This link joins shoulder and elbow of a 13 kg robot arm. Datum: middle of shoulder axis; y across, x to the parallel elbow axis at 565 mm.

Shoulder: cheeks stand 174 apart. A reducer output, 146 across, takes twelve M10 on a 120 circle at y = 60; its fixed case, 160 across, starts at y = 64. Its motor (100 square, 146 long, pilot 95, M8 on 115) lies on the axis, partly in the -y cheek. A 150 x 176 x 13 bearing supports that side. An 18 mm stop pin in the +y cheek sweeps 240° at radius 95.5.

Elbow: a hub 134 wide turns between a reducer (pilot 113, twelve M5 on 123, y = 85) and a trunnion (pilot 127, six M5 on 139, y = -89). The forearm folds to 22.5° from the link, and opens to 10° past straight. Its stop pin, 18 mm with a 20 mm head, sits in the link's +y ear at radius 70.5, toward the shoulder. Each ear carries a cover on four M4 posts, and the -y ear a harness clamp on two more.

A 35 mm harness runs inside. Peak moments: 2,000 and 820 N m. Dry. 600 yearly.

A hollow link with a motor room at one end and a fork at the other suits a cored sand casting in A356 at this volume. It parts on the middle plane with 1.1° of draft, and all seats and holes are milled from its two sides.

The barrel has a radius of 108 mm and a 15 mm wall. Inside it a 22 mm wall carries the motor on one face and the reducer on the other. Twelve M10 of class 12.9 on 20 mm washers, at 36 kN each, grip 12 × 36 kN × 0.15 × 60 mm = 3,900 N m, nearly twice the peak. An arc track in the barrel's +y face takes the stop pin.

The bearing's seat on the -y side is 0.12 mm oversize, for retaining compound, so the reducer alone sets the axis.

The body is 124 mm wide with 9 mm walls, enough for the harness. Its centre line drops to 42 mm behind the line between the axes, which makes room for the folded forearm. The elbow's ears are 30 mm thick.

The model, in build123d:

```python
"""Upper arm."""

import math
from collections import namedtuple
from functools import cache
from build123d import *

Land = namedtuple("Land", "name low high top floor corner", defaults=[25])
Seat = namedtuple("Seat", "name at d top floor cored fit lead", defaults=[0, False, True])
Drilled = namedtuple("Drilled", "name at d top depth kind", defaults=["drill"])
Tapped = namedtuple("Tapped", "name at d top depth")
Track = namedtuple("Track", "name at r start end width top floor")
Rim = namedtuple("Rim", "name level along", defaults=[None])  # the edge round a face, which a chamfer mill breaks: all of it, or along one land
Mouth = namedtuple("Mouth", "name at d level")  # the far edge of a through hole, which a dovetail cutter breaks from inside it
Gear = namedtuple("Gear", "module teeth low high shift", defaults=[0])
Bearing = namedtuple("Bearing", "name bore d width grams")
Motor = namedtuple("Motor", "watts torque holds size flange pcd screw pilot shaft nose stator brake_d brake encoder_d length plug grams")
Cycloid = namedtuple("Cycloid", "torque d body carrier pcd count screw out_pcd out_screw pins crank grams")


def polar(r, angle, about=(0, 0)):
    return about[0] + r * math.cos(math.radians(angle)), about[1] + r * math.sin(math.radians(angle))


def ring(pcd, count, start=0, about=(0, 0)):
    return [polar(pcd / 2, start + 360 * k / count, about) for k in range(count)]


def hub_ring(pcd):
    """Twelve bolts, three between each two of the motor's screws."""
    return [at for start in (-24, 0, 24) for at in ring(pcd, 4, start)]


def oblong(u0, u1, v0, v1, r):
    """The corner circles of a rounded rectangle, counter-clockwise."""
    return [(u0 + r, v0 + r, r), (u1 - r, v0 + r, r), (u1 - r, v1 - r, r), (u0 + r, v1 - r, r)]


UPPER_ARM = 565
J3_AT = (UPPER_ARM, 0)
J2_RANGE = (-90, 150)
OVERRUN = 1  # from the end of a range to the pad of its hard stop
MIDDLE = [(0, 0)]
STOCK = 2
CORE_PRINT = 25
CAST_DRAFT = 1.1
DRILL_POINT = 140
LEAD_IN = 0.5
EDGE_BREAK = 0.4
PITCH = {2.5: 0.45, 3: 0.5, 4: 0.7, 5: 0.8, 6: 1, 8: 1.25, 10: 1.5, 12: 1.75}
TAP_DRILL = {2.5: 2.05, 3: 2.5, 4: 3.3, 5: 4.2, 6: 5, 8: 6.8, 10: 8.5}
CLEAR = {2.5: 2.9, 3: 3.4, 4: 4.5, 5: 5.5, 6: 6.6, 8: 9, 10: 11, 12: 14}
WASHER = {8: (8.4, 16, 1.6), 10: (10.5, 20, 2)}  # ISO 7089, 300 HV: they spread the reducer bolts' full preload to 165 MPa
WIDE_SLIP = 0.12
ORIGIN_PIN = 6
SERVO_1500 = Motor(1500, 4.8, 8, 100, 10, 115, 8, 95, 19, 25, 88, 84, 120, 64, 146, (22, 20, 22), 6200)
PINION_SEAL = (32, 42, 7)
J2_UNIT = Cycloid(600, 183, 160, 146, 172, 16, 6, 120, 10, 40, Gear(1.25, 48, 59, 69, -0.3), 8900)
J3_UNIT = Cycloid(245, 133, 113, 102, 123, 12, 5, 90, 8, 44, Gear(1.25, 33, 59, 69, -0.3), 3800)
CYCLOID_FLANGE = (44, 58)
HUB_WALL = 22
B150 = Bearing("thin section", 150, 176, 13, 460)
STOP_D = 18
STOP_HEAD = 20
STOP_HEAD_Z = 5
STOP_REACH = 35
STOP_FLAT = 3.5
TRACK_PLAY = 0.5
PAD_L = 20
PAD_H = 5
PAD_STROKE = 5


def stop_tracks(r, pin, first, last, top, floor):
    """A shallow track that holds the pads, and under it a shorter one that stops the pin. The pin meets a pad at the angles first and last."""
    ledge = top - PAD_H - 1
    return [Track(name, (0, 0), r, first - math.degrees(run / r), last + math.degrees(run / r), pin + 2 * TRACK_PLAY, *levels)
            for name, run, levels in (("stop pad track", PAD_L - TRACK_PLAY, (top, ledge)), ("stop track", PAD_STROKE - TRACK_PLAY, (ledge, floor)))]


def stop_seat(at, outside, flange, inside):
    """Head and shank both fit, so the pin bears over the casting's whole thickness. Its own chamfers lead it in."""
    ledge = flange + STOP_HEAD_Z - 0.2
    return [Seat("stop pin head", [at], STOP_HEAD, outside, ledge, fit=True, lead=False), Seat("stop pin", [at], STOP_D, ledge, inside - 1, fit=True, lead=False)]


J2_FACE = 60
J2_STOP_R = J2_UNIT.d / 2 + STOP_FLAT + 0.5
J2_STOP_ANGLE = -90
CLAMP_HALF = 29
J2_OUT_RING = hub_ring(J2_UNIT.out_pcd)
J2_ORIGIN_R, J3_ORIGIN_R = 98, 82  # under the near covers: J2 is pinned at 0, and J3 at 90
ARM_HALF, ARM_WALL, BARREL_R, BARREL_HALF, BARREL_WALL = 62, 9, 108, 84, 15
ARM_CROWN, ARM_EDGE, BARREL_BLEND, EAR_BLEND = 5, 10, 8, 20
EAR, EAR_R, EAR_TAIL_R, EAR_LENGTH, EAR_LEAN = (70, 100), 95, 66, 200, 12
EAR_TAIL = polar(-EAR_LENGTH, EAR_LEAN, J3_AT)
ARM_SIDE = [(0, -11, 95), (369, -42, 63)]
ARM_ROOM = [(24, -13, 93), (350, -40.5, 64.5)]
FORK_GAP = [(330, 79, 40), (391, -4, -20), (498, -83, -8), (530, -130, 24), (640, -67, 100), (640, 60, 100)]  # clear of the elbow block on both of its stops
EAR_WINDOW = [(365, -43, 46), (425, -66, 24)]
BARREL_RIB, BARREL_RIB_ANGLE = (14, 24), 48  # it feeds the bearing's ring from the reducer's wall, beyond the sweep of the harness
J3_FACE, J3_STOP_R, J3_STOP_ANGLE = 41, J3_UNIT.d / 2 + STOP_FLAT + 0.5, 180
J2_TRACKS = stop_tracks(J2_STOP_R, STOP_D, J2_STOP_ANGLE - 90 - J2_RANGE[1] - OVERRUN, J2_STOP_ANGLE - 90 - J2_RANGE[0] + OVERRUN, BARREL_HALF, J2_FACE + CYCLOID_FLANGE[0] - STOP_REACH - 1)
ELBOW_POSTS = [polar(84, 55), polar(84, -55), (-85, -66), (-85, 66)]  # along and across the cover
EAR_POSTS = [polar(v, EAR_LEAN + 90, polar(u, EAR_LEAN, J3_AT)) for u, v in ELBOW_POSTS]
EAR_CLAMP = polar(-94, EAR_LEAN, J3_AT)
J3_RING = ring(J3_UNIT.pcd, J3_UNIT.count, 15, J3_AT)
J3_TRUNNION_Y, J3_TRUNNION_PCD = 89, 139
J3_TRUNNION_RING = ring(J3_TRUNNION_PCD, 6, 30, J3_AT)
ARM_BUFFER, ARM_BOSS, ARM_BOSS_LEAN = polar(123, 22), (280, 37), 10
ARM_CUTS = {
    "+Y": [Land("far ear face", (215, -125), (700, 115), EAR[1] + 3, EAR[1], 40),
           Land("far barrel face", (-200, -125), (150, 125), BARREL_HALF + 3, BARREL_HALF, 40),
           Rim("far ear face", EAR[1]), Rim("far barrel face", BARREL_HALF),
           Seat("room for the J2 case", MIDDLE, J2_UNIT.body + 4, BARREL_HALF, J2_FACE + 3, 158),
           Seat("J2 carrier seat", MIDDLE, J2_UNIT.carrier, J2_FACE + 3, J2_FACE, 0, True),
           Seat("J3 reducer flange", [J3_AT], J3_UNIT.d + 1.5, EAR[1], J3_FACE + CYCLOID_FLANGE[0], 106),
           Seat("J3 reducer pilot", [J3_AT], J3_UNIT.body, J3_FACE + CYCLOID_FLANGE[0], EAR[0] - 1, 106, True),
           Seat("seal bore", MIDDLE, PINION_SEAL[1], J2_FACE, J2_FACE - 8, 0, True),
           Seat("pinion way", MIDDLE, PINION_SEAL[0] + 4, J2_FACE - 8, J2_FACE - HUB_WALL - 4),
           *J2_TRACKS,
           Drilled("J2 bolts", J2_OUT_RING, CLEAR[10], J2_FACE, 16),
           Tapped("J3 reducer screws", J3_RING, 5, J3_FACE + CYCLOID_FLANGE[0], 17),
           *stop_seat(polar(J3_STOP_R, J3_STOP_ANGLE, J3_AT), EAR[1], J3_FACE + CYCLOID_FLANGE[0], EAR[0]),
           Tapped("cover posts", EAR_POSTS, 4, EAR[1], 10)],
    "-Y": [Land("near ear face", (215, -125), (700, 115), -EAR[1] - 3, -EAR[1], 40),
           Land("near barrel face", (-200, -125), (150, 125), -BARREL_HALF - 3, -BARREL_HALF, 40),
           Rim("near ear face", -EAR[1]), Rim("near barrel face", -BARREL_HALF),
           Seat("J2 bearing seat", MIDDLE, B150.d + WIDE_SLIP, -BARREL_HALF, B150.width - BARREL_HALF, 166, True),
           Seat("J2 motor seat", MIDDLE, 134, J2_FACE - HUB_WALL - STOCK, J2_FACE - HUB_WALL, 33),
           Seat("J2 motor pilot", MIDDLE, SERVO_1500.pilot, J2_FACE - HUB_WALL, J2_FACE - HUB_WALL + 4, 33, True),
           Seat("trunnion flange", [J3_AT], 151.5, -EAR[1], -J3_TRUNNION_Y, 106),
           Seat("trunnion pilot", [J3_AT], 127, -J3_TRUNNION_Y, 1 - EAR[0], 106, True),
           Drilled("J2 bolt heads", J2_OUT_RING, WASHER[10][1] + 1.5, J2_FACE - HUB_WALL - 3, 16, "flat"),
           Drilled("J2 origin", [(J2_ORIGIN_R, 0)], ORIGIN_PIN, -BARREL_HALF, 10, "ream"),
           Drilled("J3 origin", [polar(J3_ORIGIN_R, 0, J3_AT)], ORIGIN_PIN, -EAR[1], EAR[1] - EAR[0] + 1, "ream"),
           Tapped("J2 motor screws", ring(SERVO_1500.pcd, 4, 45), 8, J2_FACE - HUB_WALL, 15),
           Tapped("trunnion screws", J3_TRUNNION_RING, 5, -J3_TRUNNION_Y, 12),
           Tapped("cover posts and clamp", EAR_POSTS + ring(2 * CLAMP_HALF, 2, EAR_LEAN + 90, EAR_CLAMP), 4, -EAR[1], 10),
           Tapped("buffer", [ARM_BUFFER], 4, -ARM_HALF, 13)]}
SIDES = {"+Z": Plane.XY, "-Z": Plane((0, 0, 0), (1, 0, 0), (0, 0, -1)), "-Y": Plane.XZ, "+Y": Plane((0, 0, 0), (1, 0, 0), (0, 1, 0)),
         "+X": Plane.YZ, "-X": Plane((0, 0, 0), (0, 1, 0), (-1, 0, 0))}
UP = (Align.CENTER, Align.CENTER, Align.MIN)


def slope(angle):
    return math.tan(math.radians(angle))


def point(side, at, level):
    return Vector({"X": (level, *at), "Y": (at[0], level, at[1]), "Z": (*at, level)}[side[1]])


def spot(side, at, level, turn=0):
    """A place on a face that looks toward that side, with z out of the face."""
    return Pos(point(side, at, level)) * SIDES[side].location * Rot(0, 0, turn)


def band(circles, inset=0):
    """The face inside a band laid counter-clockwise round circles (x, y, r); a negative radius is a hollow."""
    rings = [(Vector(x, y), r - inset) for x, y, r in circles]
    pairs = list(zip(rings, rings[1:] + rings[:1]))
    ways = [math.atan2((b - a).Y, (b - a).X) - math.acos((ra - rb) / (b - a).length) for (a, ra), (b, rb) in pairs]
    lines = []
    for k, ((a, ra), (b, rb)) in enumerate(pairs):
        sweep_angle = (ways[k] - ways[k - 1]) % math.tau - math.tau * (ra < 0)
        first, middle, last = (Vector(math.cos(t), math.sin(t)) for t in (ways[k - 1], ways[k - 1] + sweep_angle / 2, ways[k]))
        lines += [Edge.make_three_point_arc(a + first * ra, a + middle * ra, a + last * ra), Edge.make_line(a + last * ra, b + last * rb)]
    return Face(Wire(lines))


def crowned(circles, half, crown, edge, wall=0):
    """A link between two flat sides at y = +-half, with a crowned rim and round edges."""
    with BuildPart() as link:
        loft([Plane.XZ.offset(y) * band(circles, wall + inset) for y, inset in ((-half, crown), (0, 0), (half, crown))])
        fillet([e for e in link.edges() if abs(e.center().Y) > half - 0.01], edge)
    return link.part


def drafted(circles, half, edge=0):
    """A block between two flat sides at y = +-half that swells by its draft toward the parting."""
    with BuildPart() as block:
        loft([Plane.XZ.offset(y) * band(circles, inset) for y, inset in ((-half, 0), (0, -half * slope(CAST_DRAFT)), (half, 0))], ruled=True)
        if edge:
            fillet([e for e in block.edges() if abs(e.center().Y) > half - 0.01], edge)
    return block.part


def spun(corners, place=Location()):
    """A solid about z through corners (r, z), or (r, z, radius) where one is rounded."""
    with BuildPart() as solid:
        with BuildSketch(Plane.XZ) as half:
            with BuildLine():
                Polyline(*[c[:2] for c in corners], close=True)
            make_face()
            for r, z, radius in (c for c in corners if len(c) == 3):
                fillet(half.vertices().sort_by_distance((r, z, 0))[0], radius)
        revolve(axis=Axis.Z)
    return place * solid.part


def drum(r, half, at=(0, 0)):
    """A drafted round about y."""
    return spun([(0, -half), (r, -half), (r + half * slope(CAST_DRAFT), 0), (r, half), (0, half)], spot("+Y", at, 0))


def blend(body, radius):
    """Joins a body to the piece being built, with a fillet where they meet."""
    add(body)
    fillet(edges(Select.NEW), radius)


def drill_depth(hole):
    """How deep the drill's full diameter goes under a tap or reamer."""
    return hole.depth + (2 * PITCH[hole.d] if isinstance(hole, Tapped) else 1 if hole.kind == "ream" else 0)


def drill_size(hole):
    return TAP_DRILL[hole.d] if isinstance(hole, Tapped) else hole.d - 0.2 * (hole.kind == "ream")


def swept(side, cut):
    """The solids that one machined feature takes away."""
    if isinstance(cut, (Land, Track)):
        with BuildPart() as room:
            with BuildSketch({"X": Plane.YZ.offset(cut.floor), "Y": Plane.XZ.offset(-cut.floor), "Z": Plane.XY.offset(cut.floor)}[side[1]]):
                if isinstance(cut, Land):
                    add(band(oblong(cut.low[0], cut.high[0], cut.low[1], cut.high[1], cut.corner)))
                elif cut.end - cut.start < 360:
                    SlotArc(Edge.make_three_point_arc(*[polar(cut.r, a, cut.at) for a in (cut.start, (cut.start + cut.end) / 2, cut.end)]), cut.width)
                else:
                    with Locations(cut.at):
                        Circle(cut.r + cut.width / 2)
                        Circle(cut.r - cut.width / 2, mode=Mode.SUBTRACT)
            extrude(amount=abs(cut.top - cut.floor) + 0.5, dir=SIDES[side].z_dir)
        return [room.part]
    r = cut.d / 2
    if isinstance(cut, Mouth):
        return [spun([(0, 2 * EDGE_BREAK), (r - EDGE_BREAK, 2 * EDGE_BREAK), (r + 2 * EDGE_BREAK, -EDGE_BREAK), (0, -EDGE_BREAK)], spot(side, at, cut.level)) for at in cut.at]
    if isinstance(cut, Seat):
        mouth = [(r + LEAD_IN + 0.2, 0.2), (r, -LEAD_IN)] if cut.fit and cut.lead else [(r, 0.2)]
        corners = [*mouth, (r, -abs(cut.top - cut.floor)), (0, -abs(cut.top - cut.floor))]
    elif getattr(cut, "kind", "") == "flat":
        corners = [(r, 0.2), (r, -cut.depth), (0, -cut.depth)]
    else:
        core, deep = drill_size(cut) / 2, drill_depth(cut)
        corners = [(r, 0.2)] + [(r, -cut.depth), (core, -cut.depth)] * (core < r) + [(core, -deep), (0, -deep - core / slope(DRILL_POINT / 2))]
    tool = spun([(0, 0.2), *corners])
    return [spot(side, at, cut.top) * tool for at in cut.at]


def rim_of(all_faces, side, rim):
    """The edges at the rim's level: those that its land leaves, or those round the largest flat face."""
    plane = Plane(spot(side, (0, 0), rim.level))
    if rim.along:
        land, = swept(side, rim.along)
        return [edge for edge in all_faces.edges() if plane.contains(edge @ 0.5, 0.05) and land.distance_to(edge @ 0.5) < 0.01]
    return max((f for f in all_faces.filter_by(plane) if plane.contains(f.center(), 0.01)), key=lambda f: f.area).outer_wire().edges()


def machine(cuts):
    """Cuts the listed features from the piece being built, one after the other: faces and seats, then the rims, then the holes."""
    def listed(*kinds):
        return [(side, cut) for side in cuts for cut in cuts[side] if isinstance(cut, kinds)]

    for side, cut in listed(Land, Seat, Track):
        add(swept(side, cut), mode=Mode.SUBTRACT, clean=False)
    if rims := [edge for side, cut in listed(Rim) for edge in rim_of(faces(), side, cut)]:
        chamfer(list(dict.fromkeys(rims)), EDGE_BREAK)
    for side, cut in listed(Drilled, Tapped, Mouth):
        add(swept(side, cut), mode=Mode.SUBTRACT, clean=False)


@cache
def arm_skin():
    with BuildPart() as arm:
        add(crowned(ARM_SIDE, ARM_HALF, ARM_CROWN, ARM_EDGE))
        blend(drum(BARREL_R, BARREL_HALF + STOCK), BARREL_BLEND)
        blend(drafted([(*J3_AT, EAR_R), (*EAR_TAIL, EAR_TAIL_R)], EAR[1] + STOCK), EAR_BLEND)
        add(spun([(0, -4), (32, -4), (20, 4, 6), (0, 5)], Pos(ARM_BOSS[0], 0, ARM_BOSS[1]) * Rot(0, ARM_BOSS_LEAN, 0)))  # the boss on its front
    return arm.part


def hub_rooms(r, mouth, ledge, face, case):
    """A joint's barrel: the motor's room with its mouth on the near side, and the reducer's recess on the far side."""
    floor = face - HUB_WALL - STOCK
    return (spun([(0, -115), (mouth - 1, -115), (mouth, -ledge), (r, -ledge, 6), (r, floor, 8), (0, floor)], spot("+Y", (0, 0), 0)),
            spun([(0, face + 3), (case / 2 - 1, face + 3, 3), (case / 2 - 2, 115), (0, 115)], spot("+Y", (0, 0), 0)))


@cache
def arm_rooms():
    motor_room, recess = hub_rooms(BARREL_R - BARREL_WALL, 84.5, 64, J2_FACE, J2_UNIT.body)
    with BuildPart() as room:
        add(crowned(ARM_ROOM, ARM_HALF - ARM_WALL, 4, 6, ARM_WALL))
        with Locations(spot("+Y", (0, 0), J2_FACE - HUB_WALL - STOCK)):
            Cylinder(BARREL_R - 4, 40, align=UP, mode=Mode.SUBTRACT)
        add(motor_room)
        with BuildSketch(Plane.XZ):  # feeding rib
            with PolarLocations(BARREL_R - BARREL_WALL, 1, BARREL_RIB_ANGLE):
                RectangleRounded(*BARREL_RIB, 5)
        extrude(amount=BARREL_HALF, both=True, mode=Mode.SUBTRACT)
        add(drafted(EAR_WINDOW, EAR[1] + CORE_PRINT))
    with BuildPart() as gap:
        add(drafted(FORK_GAP, EAR[0]))
        add(drum(52.5, EAR[1] + CORE_PRINT, J3_AT))
    return room.part, recess, gap.part


with BuildPart() as arm:
    add(arm_skin())
    add(arm_rooms(), mode=Mode.SUBTRACT)
    machine(ARM_CUTS)

result = arm.part
```
